This link joins the hip to the knee in each leg of a six-legged walking toy. We need 1.2 million a year.

Take the hip pin's axis as datum; the knee pin is parallel to it, 22 mm away. Both pins are 2 mm steel with a 13 mm shank. At the hip, the pin passes a nylon barrel 9.1 mm wide and 5.4 mm across, with a 2.2 mm bore. At the knee, the leg is a fork with a 9.4 mm gap that holds its pin tight. The leg's hood comes down over the link's back near the knee.

In walking the knee opens to 143 degrees. It must never pass about 150, or the leg folds over. A rigid arm runs below the knee; at 143 degrees it is 12 mm from the knee pin, square to the link. A child pulling the foot can press link and arm together with about 175 N, up to 15 degrees off square. Joints are greased.

Both joints rub on steel or nylon, so I choose acetal, injection moulded. One slide forms both pin holes.

The hip end is a fork, 13 mm wide with a 9.4 mm gap for the barrel. Its holes are 1.95 mm and grip the pin. The knee end is a 9 mm tongue with a 2.2 mm hole that turns on the leg's pin. The back drops to 0.8 mm above the pin line, to pass under the hood, and a pocket from below leaves a web of 1.7 mm.

To stop the knee, a spur reaches 10.5 mm below its pin. That leaves about 1.5 mm to the arm in walking. The spur is 3 mm thick and widens from 2.6 mm at the tip to about 4.6 where it leaves the link. At 175 N, 15 degrees off, its root sees 12 MPa of pressure and 32 of bending. Acetal takes 44 MPa for a moment, but not for long.

The model, in build123d:

```python
"""Upper link. Forked at the hip, with a tongue at the knee. Its back dips under the leg's hood; a spur below the knee keeps a forced leg from going over centre."""

import math
from build123d import *

DRAFT = 1
PIN_DRAFT = 0.6
PLAY = 0.2  # on the diameter of a running fit
PRESS = 0.05
LEAD_IN = 0.4
LINK_L = 22
PIN_D, FORK_IN, FORK_OUT, LINK_EYE_R = 2, 9.4, 13, 3
SPUR_L, SPUR_T, SPUR_ROOT, SPUR_TIP = 10.5, 3, 5, 2.6  # the knee's stop: it lands on the carrier's arm when the knee has opened to about 150 degrees


def taper(length, angle=DRAFT):
    return abs(length) * math.tan(math.radians(angle))


def rod(start, end, d, draft=0):
    """A round boss, peg or hole from start to end: d across at its end, and wider at its start by the draft."""
    way = Vector(end) - Vector(start)
    plane = Plane(origin=start, z_dir=way)
    if draft:
        return Solid.make_cone(d / 2 + taper(way.length, draft), d / 2, way.length, plane)
    return Solid.make_cylinder(d / 2, way.length, plane)


def funnel(mouth, way, d, size=LEAD_IN):
    """The lead-in of a hole of diameter d that runs from its mouth in that direction."""
    return Solid.make_cone(d / 2 + size, d / 2 - 0.2, size + 0.2, Plane(origin=mouth, z_dir=way))


def rib(axis, start, end, across, up, draft=DRAFT):
    """A block along "x", "y" or "z" that narrows by its draft from start to end; across and up are its spans on the other two axes, in order."""
    wires = []
    for level, inset in ((start, 0), (end, taper(end - start, draft))):
        a, b, c, d = across[0] + inset, across[1] - inset, up[0] + inset, up[1] - inset
        corners = [(a, c), (b, c), (b, d), (a, d)]
        wires.append(Wire.make_polygon([{"x": (level, u, v), "y": (u, level, v), "z": (u, v, level)}[axis] for u, v in corners]))
    return Solid.make_loft(wires, ruled=True)


def about(middle, size):
    return middle - size / 2, middle + size / 2


def pin_hole(at, d, width):
    """A link pin's hole along y, at (x, z), through a piece of that width. It has a lead-in on the side that the pin comes from."""
    x, z, mouth = *at, width / 2
    with BuildPart(mode=Mode.PRIVATE) as hole:
        add([rod((x, -mouth - 0.5, z), (x, mouth, z), d), funnel((x, mouth, z), (0, -1, 0), d, 0.3), rod((x, mouth, z), (x, FORK_OUT / 2 + 1.5, z), d + 0.6)])
    return hole.part.solid()


def link_holes():
    return [pin_hole((0, 0), PIN_D - PRESS, FORK_OUT), pin_hole((LINK_L, 0), PIN_D + PLAY, FORK_IN - 0.4)]


r, tongue = LINK_EYE_R, FORK_IN - 0.4
with BuildPart() as part:
    with BuildSketch(Plane.XZ):
        Polygon((0, r), (0, -r), (LINK_L, -r), (LINK_L, 0.8), (9, 0.8), align=None)
        with Locations((0, 0), (LINK_L, 0)):
            Circle(r)
    extrude(amount=FORK_OUT / 2, both=True)
    with BuildSketch():
        Polygon((7, FORK_OUT / 2), (11, tongue / 2), (LINK_L + 4, tongue / 2), (LINK_L + 4, 8), (7, 8), align=None)
        mirror(about=Plane.XZ)
        Rectangle(9.6, FORK_IN)
    extrude(amount=r + 1, both=True, mode=Mode.SUBTRACT)
    add(rib("z", -r, -0.9, (6.6, LINK_L - 3.6), about(0, tongue - 3.4)), mode=Mode.SUBTRACT)
    with BuildSketch(Plane.XZ, mode=Mode.PRIVATE) as spur:
        Polygon((LINK_L - SPUR_ROOT / 2, -r / 2), (LINK_L - SPUR_TIP / 2, -SPUR_L), (LINK_L + SPUR_TIP / 2, -SPUR_L), (LINK_L + SPUR_ROOT / 2, -r / 2), align=None)
        fillet(vertices().group_by(Axis.Y)[0], 1)
    add(extrude(spur.sketch, amount=SPUR_T, both=True, mode=Mode.PRIVATE) & rib("z", -r / 2, -SPUR_L - 1, about(LINK_L, 3 * r), about(0, SPUR_T), PIN_DRAFT))
    add(link_holes(), mode=Mode.SUBTRACT)

result = part.part
```
